The wearer of a prosthetic hand swings its thumb by hand about this upright shaft, which must also keep some friction in the swing. Heights are from the thumb's flexion axis.

- Post, fixed: bronze bush, 5.0 mm bore, from 6.3 to 13.3.
- Two disc springs on the post, 10 x 5.2 x 0.5 mm, together 1.14 mm high when set to 320 N.
- Thumb bracket, turning with the shaft: 5.0 mm bore from 6.3 down to -4.6, where a self-locking M4 nut, 5 mm high, takes its seat.
- The thumb's flexion pin, 2.76 mm thick, crosses the shaft at height 0 and must not touch it.
- 50 N on the thumb bends the joint between post and bracket with 4.2 N m.
- Sweat can reach it.
- Yearly need: 2,000.

The shaft works as a long screw. Its 7 mm head presses on the disc springs and the nut draws it down from below, so the friction is set once, at the nut. A 2.5 mm hexagon socket in the head holds it meanwhile.

It is turned from stainless 420 bar. The journal is 4.97 mm, for 0.03 mm of play in both bores. If it took the whole bending moment where post and bracket meet, the stress would be 4200 / 12.05 = 350 MPa, which calls for steel bought hardened and tempered.

The flexion pin goes through a 3.3 mm cross hole with 0.27 mm of room all round. That leaves 4.3 mm² of section, which the springs load with 320 / 4.3 = 74 MPa. The hole lies 6.3 mm inside the bracket, whose bore has by then taken part of the bending. It remains the weak spot and the place to watch in the load test.

The M4 thread starts 0.8 mm above the nut's seat, and the end stands 1 mm out of the nut.

The part in FreeCAD (millimetres):

```python
"""Swing shaft. Its lock nut draws it down on the disc springs. The thumb's flexion pin passes it with room all round."""

import math

import FreeCAD as App
import Part
from FreeCAD import Vector

GIMBAL_TOP = 6.3
NUT_SEAT = -4.6
SHAFT_D = 5
SHAFT_HEAD = (7, 1.2)
SHAFT_SOCKET = (2.5, 2)
SHAFT_THREAD = 4
SHAFT_CROSS_HOLE = 3.3
LOCK_NUT = (7, 3.2, 5)  # ISO 10511 M4: across flats, height of the hexagon, whole height
DISC_FITTED = 0.57
POST_H = 7


def cross_hole(diameter, length=120):
    return Part.makeCylinder(diameter / 2, length, Vector(-length / 2, 0, 0), Vector(1, 0, 0))


def turned(profile):
    points = [Vector(x, 0, z) for x, z in profile]
    face = Part.Face(Part.makePolygon(points + points[:1]))
    return face.revolve(Vector(0, 0, 0), Vector(0, 0, 1), 360)


POST_TOP = GIMBAL_TOP + POST_H
SHAFT_R, SHAFT_NECK, SHAFT_END = SHAFT_D / 2 - 0.015, POST_TOP + 2 * DISC_FITTED, NUT_SEAT - LOCK_NUT[2] - 1
SHAFT_PROFILE = [(0, SHAFT_END), (SHAFT_THREAD / 2 - 0.5, SHAFT_END), (SHAFT_THREAD / 2, SHAFT_END + 0.5), (SHAFT_THREAD / 2, NUT_SEAT + 1.9), (SHAFT_R, NUT_SEAT + 2.4),
                 (SHAFT_R, SHAFT_NECK), (SHAFT_HEAD[0] / 2, SHAFT_NECK), (SHAFT_HEAD[0] / 2, SHAFT_NECK + SHAFT_HEAD[1]), (0, SHAFT_NECK + SHAFT_HEAD[1])]


def hex_socket(z, across_flats, depth):
    radius = across_flats / 2 / math.cos(math.pi / 6)
    corners = [Vector(radius * math.cos(i * math.pi / 3), radius * math.sin(i * math.pi / 3), z) for i in range(6)]
    return Part.Face(Part.makePolygon(corners + corners[:1])).extrude(Vector(0, 0, -depth))


shaft = turned(SHAFT_PROFILE)
shaft = shaft.cut(cross_hole(SHAFT_CROSS_HOLE))
shaft = shaft.cut(hex_socket(SHAFT_PROFILE[-1][1], *SHAFT_SOCKET))

result = shaft
Part.show(result)
```
